Three of these gears sit between the sun and the ring of a track drive's output stage, on a carrier that stands still. We make 1,800 a year.

- Sun: 18 teeth, module 2, 25 degrees. Its axis is the datum; the planet's axis is 39 mm from it.
- Ring: 60 teeth, on the same axis as the sun. Both toothings are longer than the planet.
- Bearing: two needle cages K20x26x17 side by side on a 20 mm pin, 33.6 mm long together. They have no outer ring.
- Carrier: a slot 36.4 mm wide, with a hard washer 35 mm across and 1 mm thick at each side of the planet. Leave 0.4 mm of end play.

At peak the sun and the ring each push on the teeth with 5.3 kN, in the same direction. The planet turns at up to 343 rpm, either way, in splashed gear oil. The shop can't grind tooth flanks, and its smallest hob is 50 mm in diameter.

The centre distance fixes the teeth: 39 mm at module 2 is 39 teeth for sun and planet together, so the planet has 21. The slot less two washers and the play leaves a width of 34 mm, which also covers both needle cages.

Flank stress against the sun is 190 x 2.29 x 0.93 x √(5,330 / (34 x 36) x 1.86) = 1,150 MPa. Each tooth is also bent one way by the sun and the other way by the ring. That calls for a hard case on a tough core, so it is 16MnCr5 bar, turned, hobbed from end to end and carburised. The flanks stay as hardened, and each tooth is thinned by 0.08 mm to give backlash.

The needles run straight on the bore, which carries 2 x 5.33 = 10.7 kN. It is ground to 26 G6, and the case is 0.6 mm deep to leave enough after grinding. Between bore and tooth roots there is 5.5 mm of steel. The roots are at 37 mm, so the washers stay clear of the teeth.

The part in build123d (millimetres):

```python
"""Planet of the output stage, drawn about its own axis, which lies 39 mm from the sun's; z = 0 is one end face."""

import math
from build123d import *

DRUM_L = 103
MODULE = 2
PRESSURE = 25
BACKLASH = 0.08
Z_PLANET_2 = 21
WIDTH_2 = 34
NEEDLE_D = 26
NEEDLE_RACE = NEEDLE_D + 0.01


def tip(teeth):
    return MODULE * (teeth + 2)


def C(size):
    return chamfer, size


def planet_outline(teeth, width, bore):
    return [(bore, 0, C(0.5)), (tip(teeth), 0, C(0.5)), (tip(teeth), width, C(0.5)), (bore, width, C(0.5))]


def section(corners):
    """Half section of a turned piece."""
    with BuildSketch() as half:
        Polygon(*[(d / 2, z) for d, z, *_ in corners], align=None)
        for d, z, *edge in corners:
            for dress, size in edge:
                dress(half.vertices().sort_by_distance((d / 2, z, 0))[0], size)
    return Plane.XZ * half.sketch


def toothed(module, teeth, pressure, root, crest, thicker, rounded=0):
    """Involute outline with a tooth on +x; thicker is added to the tooth at the pitch circle, and the crest is rounded to that depth."""
    base = module * teeth / 2 * math.cos(math.radians(pressure))

    def involute(r):
        angle = math.acos(min(1, base / r))
        return math.degrees(math.tan(angle) - angle)

    def point(r, side, turn):
        half = 90 / teeth + math.degrees(thicker / (module * teeth)) + involute(module * teeth / 2) - involute(r)
        return Vector(r, 0).rotate(Axis.Z, turn + side * half)

    foot, top = max(base, root / 2), crest / 2 - rounded
    radii = [foot + (top - foot) * (k / 5) ** 1.5 for k in range(6)]
    with BuildSketch() as outline:
        with BuildLine():
            for turn in spaced(teeth):
                for side in (-1, 1):
                    Spline([point(r, side, turn) for r in radii])
                    if foot > root / 2:
                        Line(point(root / 2, side, turn), point(foot, side, turn))
                ThreePointArc(point(top, -1, turn), point(crest / 2, 0, turn), point(top, 1, turn))
                RadiusArc(point(root / 2, 1, turn), point(root / 2, -1, turn + 360 / teeth), -root / 2)
        make_face()
    return outline.sketch


def hobbed(module, teeth, pressure, thinner):
    """The gaps that a hob cuts."""
    with BuildSketch() as gaps:
        Circle(module * (teeth + 4) / 2)
        add(toothed(module, teeth, pressure, module * (teeth - 2.5), module * (teeth + 2.1), -thinner), mode=Mode.SUBTRACT)
    return gaps.sketch


def spaced(count, start=0):
    return [start + 360 * k / count for k in range(count)]


outline = planet_outline(Z_PLANET_2, WIDTH_2, NEEDLE_RACE)
teeth = Z_PLANET_2

with BuildPart() as wheel:
    revolve(section(outline), Axis.Z)
    extrude(hobbed(MODULE, teeth, PRESSURE, BACKLASH), DRUM_L, mode=Mode.SUBTRACT)

result = wheel.part
```
